- Holds a wheelchair's hand rim off the wheel rim; six per wheel.
- Datum: the wheel rim's outer side face.
- Hand rim: 18 mm aluminium tube, with its axis 22 mm out from that face. The joint to it must last as long as the hand rim.
- Wheel rim: 26 mm wide, with a 5.5 mm hole straight through at each standoff. An M5 x 35 screw comes from the far side.
- The hand rim must come off for repair.
- Load: a hand pushes with 100 N along the hand rim, possibly right at one standoff.
- Bare hands touch it; wet weather.
- 1,200 a year.

The screw passes 26 mm of rim and has 9 mm left, so the standoff must itself be the nut. I turn it from 10 mm round 6061-T6, which welds to the aluminium hand rim, and tap it M5 right through.

The free end is coped to 18 mm so that it sits round the tube. That leaves 13 mm of length on the axis, 4 mm more than the screw reaches, so the screw can't touch the tube before it is tight.

A push of 100 N, 22 mm out from the rim, bends the foot with 2.2 N m. A 10 mm bar with an M5 thread has a modulus of about 92 mm³, so the stress is 24 MPa. The foot has only a 0.3 mm chamfer, which keeps nearly the full face in contact with the rim.

CAD program (CadQuery, mm):

```python
"""Rim standoff."""

import cadquery as cq

RIM_W = 26
PUSH_D = 18
PUSH_Z = 35
STANDOFF_D = 10

RIM_HALF = RIM_W / 2
STANDOFF_LEN = PUSH_Z - RIM_HALF - 6

# The fish-mouth where a tube of diameter PUSH_D passes through
cope = (
    cq.Workplane("XZ", origin=(0, 0, PUSH_Z - RIM_HALF))
    .circle(PUSH_D / 2)
    .extrude(10, both=True)
)

standoff = (
    cq.Workplane("XY")
    .circle(STANDOFF_D / 2)
    .extrude(STANDOFF_LEN)
    .faces("<Z")
    .edges()
    .chamfer(0.3)
    .faces("<Z")
    .workplane(origin=(0, 0, 0))
    .hole(5)
    .cut(cope)
)

result = standoff
```
